- At the foot of an open circuit board, shield the small parts and two aerial joints, and hold the lower aerial wire where it leaves the board.
- Datum: middle of the board's foot, x right, y up, heights from the board's back, in mm.
- The board's edges are at x = ±10, its front at height 0.8. Small parts reach height 2.0; the joints at (±5.8, 2) reach 1.3.
- The 0.14 mm wire comes over the foot near x = -0.8 and lies on a film tail below.
- The tail's sticky front is at height 0. It spans about x = -13.3 to 10 at y = -11.
- Above, the folded leads of a capacitor begin at y = 12.4.
- Another cover will later lap onto this part below the foot and wants a flat bed there.
- 20 a year; air down to -50 °C and strong sun.

The part lies at two levels: on the tail below the foot, and on top of the small parts above it. Adhesive PET film of 0.06 mm takes the step with two creases, and a laser cuts the outline from the roll.

From y = -11 to -3 it lies flat on the tail. Those 8 mm hold the wire and give the later cover its bed. The program draws them level with the top of the wire, 0.14 mm above the tail; the real film is pressed down and sticks to the tail on both sides of the wire. It then climbs to height 2.0 by y = 0.5. A ramp that long passes about 0.9 mm over the board's front edge, so the edge cannot chafe the film or pinch the wire.

It stays at that height up to y = 12 and stops 0.4 mm short of the capacitor's leads. Across, it runs from x = -13 to about 10, just inside the tail's left edge and level with the board's right edge. The sides stay open, so it keeps fingers off the joints but does not keep moisture out.

The part in FreeCAD (millimetres):

```python
"""Foot tape."""

import math

import FreeCAD as App
import Part
from FreeCAD import Vector

BOARD_W = 20
BOARD_T = 0.8
DIPOLE_D = 0.14  # 36 AWG, 0.127 of copper under its enamel
TAPE_T, FOLD_R = 0.06, 0.5
FOOT_FROM = -11
FOOT_TO = 12
LOW_PARTS_H = 1.2
FOOT_TAPE = [(-13, FOOT_FROM), (10, FOOT_FROM), (10.3, FOOT_TO), (-13, FOOT_TO)]
FIRST_LAYER = DIPOLE_D


def over(y, z):
    """A point in the middle of a film that lies on a face at height z."""
    return (y, z + TAPE_T / 2)


FOOT_DRAPE = [over(FOOT_FROM, FIRST_LAYER), over(-3, FIRST_LAYER), over(0.5, BOARD_T + LOW_PARTS_H), over(FOOT_TO, BOARD_T + LOW_PARTS_H)]


def film_section(drape, radius, x):
    """A film seen on edge: its middle line, rounded at each fold, with half the thickness to each side."""
    start, low, high, end = drape
    slope = math.atan2(high[1] - low[1], high[0] - low[0])
    setback = radius * math.tan(slope / 2)

    def fold(y, z, r, angles):
        """Start, middle and end of an arc about (y, z)."""
        return [Vector(x, y + r * math.cos(a), z + r * math.sin(a)) for a in angles]

    def side(offset):
        """First point, the two folds and last point of the line at this height over the middle line."""
        up = -math.pi / 2
        down = math.pi / 2
        return (
            Vector(x, start[0], start[1] + offset),
            fold(low[0] - setback, low[1] + radius, radius - offset, (up, up + slope / 2, up + slope)),
            fold(high[0] + setback, high[1] - radius, radius + offset, (down + slope, down + slope / 2, down)),
            Vector(x, end[0], end[1] + offset),
        )

    b_first, b_low, b_high, b_last = side(-TAPE_T / 2)
    t_first, t_low, t_high, t_last = side(TAPE_T / 2)
    edges = [
        Part.LineSegment(b_first, b_low[0]),
        Part.Arc(*b_low),
        Part.LineSegment(b_low[2], b_high[0]),
        Part.Arc(*b_high),
        Part.LineSegment(b_high[2], b_last),
        Part.LineSegment(b_last, t_last),
        Part.LineSegment(t_last, t_high[2]),
        Part.Arc(*t_high[::-1]),
        Part.LineSegment(t_high[0], t_low[2]),
        Part.Arc(*t_low[::-1]),
        Part.LineSegment(t_low[0], t_first),
        Part.LineSegment(t_first, b_first),
    ]
    return Part.Face(Part.Wire([e.toShape() for e in edges]))


outline = FOOT_TAPE
drape = FOOT_DRAPE

film = film_section(drape, FOLD_R, -2 * BOARD_W).extrude(Vector(4 * BOARD_W, 0, 0))

points = [Vector(x, y, -BOARD_W) for x, y in outline]
blank = Part.Face(Part.makePolygon(points + points[:1])).extrude(Vector(0, 0, 2 * BOARD_W))
tape = film.common(blank)

result = tape
Part.show(result)
```
